- The driven arm of a delta robot: turns on a reducer and moves two parallel rods by ball joints.
- Datum: shoulder axis and the arm's middle plane.
- Reducer: 80 mm output face 12.5 mm from the middle plane, 40 mm pilot bore, six M8 threads on 63 mm, and a 6 mm dowel hole on the same circle, on the line to the elbow.
- Elbow: 400 mm out, two ball studs with M10 × 18 mm shanks, balls 80 mm apart on a line parallel to the shoulder axis. Each ball's centre is 17 mm from its stud's seat.
- An 8 mm zeroing pin passes through it, 72 mm out.
- The base plate stands 16 mm from the middle plane, up to 80 mm out.
- Load: 267 N m drive torque; up to 0.97 kN per ball with every move, 2.1 kN in a rare fault stop.
- Low inertia matters. Cables are tied to one arm.
- 360 a year.

Three arms must match, or the platform strays. So the arm is milled from 6061-T6, with pilot, dowel hole, zeroing hole and one elbow thread cut in one set-up.

The neighbours set the two widths. At the hub it is 25 mm, which puts its face on the reducer and leaves 3.5 mm to the base plate. At the tip it is 46 mm, since 80 − 2 × 17 = 46. The flanks flare between 190 and 360 mm out, clear of the plate.

Bending is greatest at the shoulder, so the side view tapers from a hub of 42 mm radius to a tip of 13 mm. Eight lightening holes shrink from 32 to 7 mm along with it; cables can be tied through them. A scoop in the underside takes out more weight near the hub.

A 39.97 mm spigot centres the arm. The six M8 screws hold the torque by friction: 267 / (6 × 0.0315) = 1.4 kN each. The 5.98 mm hole is for a pressed pin that only sets the angle.

CAD program (build123d, mm):

```python
"""Upper arm."""

import math
from build123d import *

ARM_L = 400
MASTER_D = 8
MASTER_R = 72
DOWEL_D, DOWEL_PRESS = 6, 0.02
OUTPUT_PILOT = 40
OUTPUT_PCD = 63
HUB_R, TIP_R, ARM_W, TIP_W, ARM_CHAMFER = 42, 13, 25, 46, 1.5
FLARE_FROM, FLARE_TO = 190, 360
BELLY_ANGLE, NOSE_ANGLE, NOSE_BLEND = -73.5, 45, 6  # where the lower arc leaves the hub, and where and how round the upper one meets the tip
ARM_HOLES = ((MASTER_R, 0, MASTER_D), (111, 12, 32), (152, 14, 28), (194, 14, 24), (250, 11, 18), (284, 8, 17), (319, 5, 13), (354, 2, 12), (386, 1, 7))
ARM_CENTRE_HOLE, SPIGOT_H = 8, 3
ARM_DOWEL_SEAT = 8
CHANNEL_FROM, CHANNEL_TO, CHANNEL_W, CHANNEL_TOP = 52, 150, 14, -14  # a scoop in the underside, which runs out below the holes
HEAD_SEAT = {5: (9.5, 5.5), 6: (11, 6.5), 8: (14.5, 8.5)}  # counterbores for cap screws
STUD_THREAD = 10
STUD_CORE = 8.5
CLEAR = {3: 3.4, 4: 4.5, 5: 5.5, 6: 6.6, 8: 9}
THREAD_DEPTH = {"bracket": 16, "cover": 10, "edge": 14, "reducer": 16, "motor": 18, "stud": 20.5, "wrist": 7, "port": 8, "clip": 10, "tool": 7}
LEAD_IN, EDGE_BREAK, SEAT_PLAY = 0.5, 0.3, 0.03
UP, DOWN = (Align.CENTER, Align.CENTER, Align.MIN), (Align.CENTER, Align.CENTER, Align.MAX)


def polar(radius, angle):
    return radius * math.cos(math.radians(angle)), radius * math.sin(math.radians(angle))


def ring_of(pcd, count, start=0):
    return [polar(pcd / 2, start + 360 * k / count) for k in range(count)]


def facing(origin, outward):
    return Location(Plane(origin, z_dir=outward))


def bore(d, depth):
    Cylinder(d / 2, depth, align=DOWN, mode=Mode.SUBTRACT)


def lead_in(d, size=LEAD_IN):
    Cone(d / 2 - size, d / 2 + size, 2 * size, align=DOWN, mode=Mode.SUBTRACT)


def cap_seat(d, depth):
    bore(CLEAR[d], depth)
    bore(*HEAD_SEAT[d])


def rim(part, radius, z):
    return [e for e in part.edges().filter_by(GeomType.CIRCLE) if abs(e.radius - radius) < 1e-3 and abs(e.arc_center.Z - z) < 1e-3]


OUTPUT_SCREWS, OUTPUT_DOWEL = ring_of(OUTPUT_PCD, 6, 30), polar(OUTPUT_PCD / 2, 0)


def arm_outline():
    chin, nose = (ARM_L, -TIP_R), Vector(ARM_L, 0) + Vector(polar(TIP_R, NOSE_ANGLE))
    with BuildSketch() as outline:
        with BuildLine():
            hub = CenterArc((0, 0), HUB_R, 90, 270 + BELLY_ANGLE)
            TangentArc(hub @ 1, chin, tangent=hub % 1)
            ThreePointArc(chin, (ARM_L + TIP_R, 0), nose)
            TangentArc(hub @ 0, nose, tangent=(1, 0))
        make_face()
        fillet([v for v in outline.vertices() if v.X > FLARE_TO], NOSE_BLEND)
    return outline.sketch


def arm_channel():
    with BuildSketch(Plane.XZ.offset(-CHANNEL_TOP)) as channel:
        with Locations(((CHANNEL_FROM + CHANNEL_TO) / 2, 0)):
            SlotOverall(CHANNEL_TO - CHANNEL_FROM, CHANNEL_W)
    return channel.sketch


def arm_slab(start, end, width, flare=0):
    """A length of the arm between two flat flanks, with its edges chamfered."""
    flank = [(x, width / 2 + flare * (x - FLARE_FROM)) for x in (start, end)]
    with BuildPart() as slab:
        extrude(arm_outline(), TIP_W, both=True)
        with BuildSketch(Plane.XZ):
            Polygon(*[(x, -z) for x, z in flank], *flank[::-1], align=None)
        extrude(amount=2 * HUB_R, both=True, mode=Mode.INTERSECT)
        chamfer(slab.edges().filter_by(GeomType.LINE, reverse=True), ARM_CHAMFER)
    return slab.part


end, flare = ARM_L + 2 * TIP_R, (TIP_W - ARM_W) / 2 / (FLARE_TO - FLARE_FROM)
with BuildPart() as arm:
    add(arm_slab(FLARE_FROM / 2, ARM_L - TIP_R, ARM_W, flare))
    add(arm_slab(0, end, TIP_W), mode=Mode.INTERSECT)
    add(arm_slab(FLARE_TO + TIP_R, end, TIP_W))
    add(arm_slab(-2 * HUB_R, FLARE_TO, ARM_W))
    with Locations((0, 0, ARM_W / 2)):
        Cylinder(OUTPUT_PILOT / 2 - SEAT_PLAY / 2, SPIGOT_H, align=UP)
    chamfer(rim(arm, OUTPUT_PILOT / 2 - SEAT_PLAY / 2, ARM_W / 2 + SPIGOT_H), LEAD_IN)
    for x, y, d in ((0, 0, ARM_CENTRE_HOLE), *ARM_HOLES):
        with Locations((x, y)):
            Hole(d / 2)
    with Locations([facing((*p, -ARM_W / 2), (0, 0, -1)) for p in OUTPUT_SCREWS]):
        cap_seat(8, ARM_W)
    with Locations((*OUTPUT_DOWEL, ARM_W / 2)):
        bore(DOWEL_D - DOWEL_PRESS, ARM_DOWEL_SEAT)
        bore(DOWEL_D - 0.2, ARM_DOWEL_SEAT + 1)
        lead_in(DOWEL_D - DOWEL_PRESS, EDGE_BREAK)
    with Locations([facing((ARM_L, 0, s * TIP_W / 2), (0, 0, s)) for s in (-1, 1)]):
        bore(STUD_THREAD, THREAD_DEPTH["stud"])
        bore(STUD_CORE, TIP_W)
    extrude(arm_channel(), 2 * HUB_R, mode=Mode.SUBTRACT)

result = arm.part
```
